- Hinge for one tilting tool pot on a magazine's disc. Datum: the middle of the pin's axis.
- The pot is glass-filled nylon, 36 mm wide, with a reamed bore of 10.1 mm. It turns 90° on the pin at each tool change.
- The disc is aluminium. Its two lugs stand 36.6 mm apart, each with a groove 10.04 mm wide and 8.1 mm deep, open to the front. The groove's floor lies 4.1 mm behind the axis.
- An M8 screw stands 33.7 mm to each side of the middle. Its Ø23 washer clamps this pin and the next pot's.
- The pin may neither turn nor wander in the lugs, and must come out together with its pot.
- Load while the pot turns: the lifting fork pushes with 480 N against a 69 N tool, which leaves 411 N on the pin.
- Greatest load, with the pot lowered and at rest: the arm pulls the tool out downward with 350 N, 49 mm behind the pin. The fork holds the pot down 35 mm before the pin, with 350 × 49 / 35 = 490 N. Together they put 840 N on the pin.
- Coolant mist, little lubrication.
- 9,600 a year, 24 for each magazine.

The pot should turn on the pin, and the pin should stand still in the soft aluminium. So its ends are clamped by flats. They are 8.2 mm apart in grooves 8.1 mm deep and stand 0.1 mm proud, so the washer presses on the pin before it meets the lug.

The flats are 11 mm long and leave 36 mm of full round between them. That part is too thick for the grooves, so its shoulders keep the pin centred to 0.3 mm between the lugs.

At 58 mm long, each end lies 10.7 mm deep in its lug and stops 0.7 mm before the M8 screw.

A diameter of 10 mm keeps the nylon at 411 / (36 × 10) = 1.1 MPa while it turns, and at 840 / (36 × 10) = 2.3 MPa when the arm pulls. Bending is then about 840 × 36.6 / 8 / 98 = 39 MPa, so plain C45 will do without hardening. I turn the pins from bar, mill the flats, tumble them so that no burr cuts the nylon, and blacken them.

The part in OpenSCAD (millimetres):

```openscad
// Pivot pin. Its ends are clamped by their flats, whose shoulders keep it centred between the disc's lugs.

$fn = 96;

PIVOT_D = 10;
PIVOT_L = 58;
PIVOT_FLATS = 8.2;
PIVOT_FLAT_L = 11;
lead = 0.5;

// A shaft along z, centred on the origin, with chamfered ends.
module shaft(d, l, lead) {
    r = d / 2;
    z = l / 2;
    rotate_extrude()
        polygon([
            [0, -z], [r - lead, -z], [r, lead - z],
            [r, z - lead], [r - lead, z], [0, z]
        ]);
}

difference() {
    shaft(PIVOT_D, PIVOT_L, lead);
    for (end = [0, 1], side = [0, 1])
        mirror([0, 0, end])
            mirror([0, side, 0])
                translate([-PIVOT_D, PIVOT_FLATS / 2, PIVOT_L / 2 - PIVOT_FLAT_L])
                    cube([2 * PIVOT_D, PIVOT_D, PIVOT_L]);
}
```
